Close the back of a robot's base and carry what enters there; 300 a year. Positions are from the centre line, seen from behind, and from the bench. The cast face is 156 mm wide at the bottom and 150 mm at the top, from 11 to 170 mm high. It has ten M4 threads: ±68 mm at heights 19, 91 and 163, and ±26 mm at 19 and 163. A soft seal lies inside them.

Outside sits an upright size 16B connector, centred at height 75: window 35 × 86 mm, M4 screws on 32 × 103 mm. Two M8 air unions go 44 mm right, at 38 and 56, and an M20 battery holder 38 mm right, at 138. Inside, a circuit board stands on M3 posts, 24 × 90 mm apart, centred 40 mm left at 90. An M5 cable-clip post stands 24 mm right, at 61. The plate needs an earth screw.

Nearly everything here is a hole in a flat sheet, so I cut the plate by laser: 151 × 159 mm, with the connector window and the holes for the corner screws, air unions and battery holder in the same pass. The threads, the countersinks and the holes for the posts are then made in a jig.

Steel 4 mm thick suits the fixings. It gives an M4 thread more than five turns, so the connector and the earth screw need no nuts. It also holds self-clinching posts for the board, which end flush outside. Their holes are 4.2 mm. The clip's post is too near the connector window for that: its centre is 6.5 mm from the edge, and a self-clinching M5 post needs 8 mm, or the edge bulges as it is pressed in. So it is a hexagon spacer, tightened against the plate on a set screw, with thread lock. The set screw sits in an M5 thread of five turns and ends flush outside too.

The finish is a thin blackening, not paint, because the plate must conduct to its earth screw. That screw goes 8 mm right of the centre line at height 146, above the connector.

The four corner screws have plain 4.5 mm holes. The other six are countersunk, with their heads flush.

The model, in build123d:

```python
"""Rear plate. x runs to the left as seen from behind, y is the height over the bench, and z = 0 is the outside."""

import math
from collections import namedtuple
from build123d import *

def polar(radius, angle, about=(0, 0)):
    return about[0] + radius * math.cos(math.radians(angle)), about[1] + radius * math.sin(math.radians(angle))


def corners(a, b, about=(0, 0)):
    return [(about[0] + i * a, about[1] + j * b) for i, j in ((1, 1), (-1, 1), (-1, -1), (1, -1))]


LEAD_IN = 0.5
PITCH = {3: 0.5, 4: 0.7, 5: 0.8, 6: 1, 8: 1.25, 10: 1.5}
CLEAR = {3: 3.4, 4: 4.5, 5: 5.5, 6: 6.6, 10: 11}
COUNTERSINK = {3: 6.8, 4: 9}  # ISO 10642
CLIP_BORE = {"plate": 15, "base": 16, "shoulder": 16, "upper arm": 15, "elbow": 13, "elbow outlet": 11, "forearm": 11, "wrist lead": 7}
CLIP_M = 5
CLIP_REACH = {clip: 7.5 + d / 2 for clip, d in CLIP_BORE.items()}  # from the middle of the cable bundle to the screw
BOX_HALF = 78
BOX_Z = (11, 170)
REAR_SCREWS = corners(68, 72, (0, 91))
REAR_SUNK_SCREWS = corners(26, 72, (0, 91)) + [(68, 91), (-68, 91)]
REAR_PLATE = 4
PLUG_Z = 75
PLUG_SCREWS, PLUG_WINDOW = corners(16, 51.5), (35, 86)
EARTH_STUD = (-8, 146)
CELL_AT = (-38, 138)
HOLDER = (20, 58)
PLATE_CLIP = (-24, 46)
AIR_INLETS = [(-44, 38), (-44, 56)]
BOARD_AT = (40, 90)
CLINCH_HOLE = {3: 4.2}
BOARD_HOLES = corners(12, 45)


def plane_at(axis, level):
    """The sketch plane square to an axis; its two coordinates are the other two, in the order x, y, z."""
    return {"x": Plane.YZ.offset(level), "y": Plane.XZ.offset(-level), "z": Plane.XY.offset(level)}[axis]


def placed(axis, level, at, way=1):
    """A location on that plane whose z looks along the axis (way 1) or against it."""
    plane = plane_at(axis, level)
    return Plane(plane.from_local_coords(at), plane.x_dir, Vector(*(way * (axis == a) for a in "xyz"))).location


def chain(circles, inset=0):
    """The outline that runs anticlockwise round circles (a, b, radius) on their tangents; a negative radius is hollow."""
    pairs = zip(circles, circles[1:] + circles[:1])
    normals = [math.degrees(math.atan2(q[1] - p[1], q[0] - p[0]) - math.acos((p[2] - q[2]) / math.dist(p[:2], q[:2]))) for p, q in pairs]
    with BuildSketch() as sketch:
        with BuildLine():
            for k, (*at, radius) in enumerate(circles):
                enter, leave, after = normals[k - 1], normals[k], circles[(k + 1) % len(circles)]
                turn = (leave - enter) % 360 if radius > 0 else -((enter - leave) % 360)
                ThreePointArc(*(polar(radius - inset, enter + turn * part, at) for part in (0, 0.5, 1)))
                Line(polar(radius - inset, leave, at), polar(after[2] - inset, leave, after[:2]))
        make_face()
    return sketch.sketch.face()


def rounded(points, radius):
    return chain([(*point, radius) for point in points])


def oblong(box, radius, inset=0):
    a0, b0, a1, b1 = box
    radius = max(radius - inset, 1.5)
    return rounded(corners((a1 - a0) / 2 - inset - radius, (b1 - b0) / 2 - inset - radius, ((a0 + a1) / 2, (b0 + b1) / 2)), radius)


def prism(axis, outline, start, end):
    with BuildPart() as body:
        extrude(plane_at(axis, start) * outline, end - start, dir=[axis == a for a in "xyz"])
    return body.part


def turned(profile):
    """A solid of revolution about z from (radius, z) points."""
    with BuildPart() as body:
        with BuildSketch(Plane.XZ):
            with BuildLine():
                Polyline(profile, close=True)
            make_face()
        revolve(axis=Axis.Z)
    return body.part


def posts(axis, points, d, start, end, taper=0):
    """Round bosses or holes from one level to another, narrowing by taper."""
    height, shrink = abs(end - start), abs(end - start) * math.tan(math.radians(taper))
    post = Solid.make_cone(d / 2, d / 2 - shrink, height) if taper else Solid.make_cylinder(d / 2, height)
    return [placed(axis, start, at, math.copysign(1, end - start)) * post for at in points]


def less(body, *tools):
    with BuildPart() as rest:
        add(body)
        add(list(tools), mode=Mode.SUBTRACT)
    return rest.part


Cut = namedtuple("Cut", "kind name axis start end at size", defaults=[0])
TAP_RUNOUT = 2.5  # pitches of drilled hole under a blind thread
DRILL_POINT = 0.18  # of the diameter, 140 degrees


def box_round(outline):
    extent = outline.bounding_box()
    return [round(size) for size in (extent.min.X - 4, extent.min.Y - 4, extent.max.X + 4, extent.max.Y + 4)]


def cutters(cut):
    """The metal that a feature takes away."""
    kind, _, axis, start, end, at, size = cut
    depth, r = abs(end - start), (size[1] if kind == "ring" else size) / 2
    if kind == "face":
        return [prism(axis, oblong(at, 0), start, end)]
    if kind == "relief":
        return [less(prism(axis, oblong(box_round(at[0]), 0), start, end), *posts(axis, at[1], size, start, end))]
    if kind == "pocket":
        return [prism(axis, rounded(at, size), start, end)]
    if kind == "slot":
        return [prism(axis, rounded(list(ends), r), start, end) for ends in at]
    if kind == "groove":
        with BuildSketch() as groove:
            with BuildLine(mode=Mode.PRIVATE) as middle:
                CenterArc((0, 0), at[0], at[1], at[2] - at[1])
            SlotArc(middle.wire(), size)
        return [prism(axis, groove.sketch.face(), start, end)]
    if kind == "ring":
        profile = [(size[0] / 2, 0), (r, 0), (r, depth), (size[0] / 2, depth)]
    elif kind == "bore":
        profile = [(0, 0), (r + LEAD_IN, 0), (r, LEAD_IN), (r, depth), (0, depth)]
    elif kind == "tap":
        core, floor = r - PITCH[size] / 2, depth + TAP_RUNOUT * PITCH[size]
        profile = [(0, 0), (r, 0), (r, depth), (core, depth), (core, floor), (0, floor + 2 * core * DRILL_POINT)]
    elif kind == "countersunk":
        rim, hole = COUNTERSINK[size] / 2, CLEAR[size] / 2
        profile = [(0, 0), (rim, 0), (hole, rim - hole), (hole, depth), (0, depth)]
    elif kind in ("drill", "ream"):
        profile = [(0, 0), (r, 0), (r, depth), (0, depth + size * DRILL_POINT)]
    else:
        profile = [(0, 0), (r, 0), (r, depth), (0, depth)]
    tool = turned(profile)
    return [placed(axis, start, point, math.copysign(1, end - start)) * tool for point in at]


def clip_screw(clip, at, angle):
    """A clip's screw lies beside its bundle."""
    return polar(CLIP_REACH[clip], angle, at)


def sheet(outline, thickness, *holes, cuts=()):
    """A flat piece on z = 0. holes are (points, diameter) pairs; cuts are drilled or tapped afterwards."""
    with BuildPart() as plate:
        with BuildSketch():
            add(outline)
            for points, d in holes:
                with Locations(points):
                    Circle(d / 2, mode=Mode.SUBTRACT)
        extrude(amount=thickness)
        for cut in cuts:
            add(cutters(cut), mode=Mode.SUBTRACT)
    return plate.part


def tapped_in(thickness, name, points, m):
    return Cut("tap through", name, "z", thickness, 0, points, m)


def moved(points, by):
    return [(a + by[0], b + by[1]) for a, b in points]


REAR_OUTLINE = (2.5 - BOX_HALF, BOX_Z[0], BOX_HALF - 2.5, BOX_Z[1])
HARNESS_POST_AT = clip_screw("plate", PLATE_CLIP, 90)
REAR_PLATE_HOLES = [
    tapped_in(REAR_PLATE, "connector and earth", [*moved(PLUG_SCREWS, (0, PLUG_Z)), EARTH_STUD], 4),
    Cut("drill", "board posts", "z", REAR_PLATE, 0, moved(BOARD_HOLES, BOARD_AT), CLINCH_HOLE[3]),
    tapped_in(REAR_PLATE, "post of the clip", [HARNESS_POST_AT], CLIP_M),  # too near the window for a self-clinching post
    Cut("countersunk", "screws to the base", "z", 0, REAR_PLATE, REAR_SUNK_SCREWS, 4),
]

wide, high = PLUG_WINDOW
with BuildSketch() as plate:
    add(oblong(REAR_OUTLINE, 4))
    add(oblong((-wide / 2, PLUG_Z - high / 2, wide / 2, PLUG_Z + high / 2), 2), mode=Mode.SUBTRACT)  # cut-out of a size 16B housing

result = sheet(plate.sketch, REAR_PLATE, (REAR_SCREWS, CLEAR[4]), (AIR_INLETS, 8.4), ([CELL_AT], HOLDER[0] + 0.4), cuts=REAR_PLATE_HOLES)
```
